Design the upper end of a compact rope-pulling screw drive in a back-worn device. It hangs the screw, holds the motor beside it and closes the guide frame. The device has a left and a mirrored right drive with the same block; 200 blocks a year.

With z along the rope, x toward the motor and z = 0 at the block's lower face:

- Screw at (13, 0), in two 6 x 17 x 6 angular-contact bearings put in from above. Pull 500 N downward, peak 600 N. A retainer plate with M3 screws at (13, ±14) lies on top.
- Motor 30 mm in diameter and 72 long, hanging at (41.55, 0) with its face at z = 10: pilot 13 mm, four M3 on a 22 mm circle, screwed from above. Its 20 mm shaft carries a belt wheel above the block. Its belt needs ±0.5 mm of adjustment along x.
- Two 6 mm rods from below at (0, ±14). The block must lift off them.
- Mounting faces at y = ±24, M4 at x = 7 and 20, z = 7.
- A circuit board on the face x = -12, M3 at y = ±18, z = 7.

Two depths meet here: stacked bearings need 12 mm, while the motor's 20 mm shaft must pass its plate and still carry the belt wheel. So the body is 14 mm thick, and only its top 4 mm reaches out over the motor, which hangs beside the body with about 1.5 mm between them.

The bearings sit in a 17 mm bore, 12 mm deep, on a shelf 2 mm thick. At 600 N the shelf shears at 600 / (π x 17 x 2) = 5.6 MPa, so 6061 is ample. The pilot hole and the four screw holes are slots with 1 mm of travel, which tension the belt.

Rod holes are 6.03 mm and blind, 10.5 mm deep, so the block slides off for service. M4 threads in both side faces let one block serve left and right. The part is milled from both sides, with 5.5 mm radii where the motor plate leaves the body. The cross holes follow in a jig.

The model, in FreeCAD:

```python
"""Top block."""

import math
import FreeCAD as App
import Part
from FreeCAD import Vector

PITCH = {2.5: 0.45, 3: 0.5, 4: 0.7, 5: 0.8, 6: 1, 8: 1.25}  # ISO 261 coarse
CLEAR = {2.5: 2.9, 3: 3.4, 4: 4.5, 5: 5.5}  # ISO 273 medium
LEAD = 0.4  # chamfer at the mouth of each seat
SLIP = 0.03
DRIVE_HALF = 24
ROD_D, ROD_Y, ROD_SEAT = 6, 14, 10.5
SCREW_X = 13
BLOCK_T = 14
BLOCK_IN = 25
MOUNT_X, MOUNT_TAP = (7, 20), 9  # M4 in the front and rear faces of each block, so that left and right share them
THRUST = (6, 17, 6, 9.6)
RETAINER_Y = 14
SMALL_TAP = 6
MOTOR_D = 30
MOTOR_PILOT = 13
MOTOR_PCD = 22
MOTOR_PLATE = 4
MOTOR_SLIDE = 1
BELT_CENTRES = 28.55
MOTOR_X = SCREW_X + BELT_CENTRES
BOARD_X = -12
DRIVE_BOARD_Y = 18
DOWN = Vector(0, 0, -1)
UP = Vector(0, 0, 1)


def polar(r, angle):
    return r * math.cos(math.radians(angle)), r * math.sin(math.radians(angle))


def seat(d, depth, point, way):
    """A fitting hole with its lead-in, from point along way."""
    lead = Part.makeCone(d / 2 + LEAD, d / 2, LEAD, point, way)
    return lead.fuse(Part.makeCylinder(d / 2, depth - LEAD, point + way * LEAD, way))


def core_depth(d, depth):
    """The tap drill goes three pitches deeper than the thread."""
    return depth + 3 * PITCH[d]


def tapped(d, depth, point, way):
    """A blind tapped hole from point along way."""
    r, end = (d - PITCH[d]) / 2, core_depth(d, depth)
    thread = Part.makeCylinder(d / 2, depth, point, way)
    core = Part.makeCylinder(r, end - depth, point + way * depth, way)
    tip = Part.makeCone(r, 0, 0.6 * r, point + way * end, way)
    return thread.multiFuse([core, tip])


def slot(x, y, centres, d):
    """A slot along x, through the whole block."""
    a, b, r = x - centres / 2, x + centres / 2, d / 2
    wire = Part.Wire([
        Part.LineSegment(Vector(a, y - r, 0), Vector(b, y - r, 0)).toShape(),
        Part.Arc(Vector(b, y - r, 0), Vector(b + r, y, 0), Vector(b, y + r, 0)).toShape(),
        Part.LineSegment(Vector(b, y + r, 0), Vector(a, y + r, 0)).toShape(),
        Part.Arc(Vector(a, y + r, 0), Vector(a - r, y, 0), Vector(a, y - r, 0)).toShape(),
    ])
    return Part.Face(wire).extrude(Vector(0, 0, BLOCK_T))


RODS = [(0, -ROD_Y), (0, ROD_Y)]
RETAINER_SCREWS = [(SCREW_X, -RETAINER_Y), (SCREW_X, RETAINER_Y)]
MOTOR_SCREWS = [polar(MOTOR_PCD / 2, a) for a in (0, 90, 180, 270)]  # all clear of the belt, for the key
MOUNTS = [(Vector(x, side * DRIVE_HALF, BLOCK_T / 2), Vector(0, -side, 0)) for x in MOUNT_X for side in (-1, 1)]
BOARD_MOUNTS = [(Vector(BOARD_X, y, BLOCK_T / 2), Vector(1, 0, 0)) for y in (-DRIVE_BOARD_Y, DRIVE_BOARD_Y)]


def main_block():
    block = Part.makeBox(BLOCK_IN - BOARD_X, 2 * DRIVE_HALF, BLOCK_T, Vector(BOARD_X, -DRIVE_HALF, 0))
    upright = [e for e in block.Edges if e.BoundBox.ZLength > BLOCK_T / 2]
    return block.makeFillet(2, upright)


def motor_plate():
    """The plate beyond the block, with its inside corners rounded."""
    half = MOTOR_D / 2 + 0.5
    r = 5.5
    z = BLOCK_T - MOTOR_PLATE
    x0, x1, y1 = BLOCK_IN, BLOCK_IN + r, half + r
    mx, my = x1 - r * math.sqrt(0.5), y1 - r * math.sqrt(0.5)
    wire = Part.Wire([
        Part.LineSegment(Vector(x0, y1, z), Vector(x0, -y1, z)).toShape(),
        Part.Arc(Vector(x0, -y1, z), Vector(mx, -my, z), Vector(x1, -half, z)).toShape(),
        Part.LineSegment(Vector(x1, -half, z), Vector(MOTOR_X, -half, z)).toShape(),
        Part.Arc(Vector(MOTOR_X, -half, z), Vector(MOTOR_X + half, 0, z), Vector(MOTOR_X, half, z)).toShape(),
        Part.LineSegment(Vector(MOTOR_X, half, z), Vector(x1, half, z)).toShape(),
        Part.Arc(Vector(x1, half, z), Vector(mx, my, z), Vector(x0, y1, z)).toShape(),
    ])
    return Part.Face(wire).extrude(Vector(0, 0, MOTOR_PLATE))


def motor_slots():
    """The motor slides to tension its belt."""
    slots = [slot(MOTOR_X, 0, MOTOR_SLIDE, MOTOR_PILOT + 0.2)]
    slots += [slot(MOTOR_X + x, y, MOTOR_SLIDE, CLEAR[3]) for x, y in MOTOR_SCREWS]
    return slots


head = main_block().fuse(motor_plate()).removeSplitter()

thrust_top = Vector(SCREW_X, 0, BLOCK_T)
thrust = seat(THRUST[1], 2 * THRUST[2], thrust_top, DOWN)
thrust = thrust.fuse(Part.makeCylinder((THRUST[1] - 3) / 2, BLOCK_T, thrust_top, DOWN))

holes = motor_slots()
holes.append(thrust)
holes += [tapped(3, SMALL_TAP, Vector(x, y, BLOCK_T), DOWN) for x, y in RETAINER_SCREWS]
holes += [seat(ROD_D + SLIP, ROD_SEAT, Vector(x, y, 0), UP) for x, y in RODS]
holes += [tapped(4, MOUNT_TAP, point, way) for point, way in MOUNTS]
holes += [tapped(3, SMALL_TAP, point, way) for point, way in BOARD_MOUNTS]
for hole in holes:
    head = head.cut(hole)

result = head.removeSplitter()
Part.show(result)
```
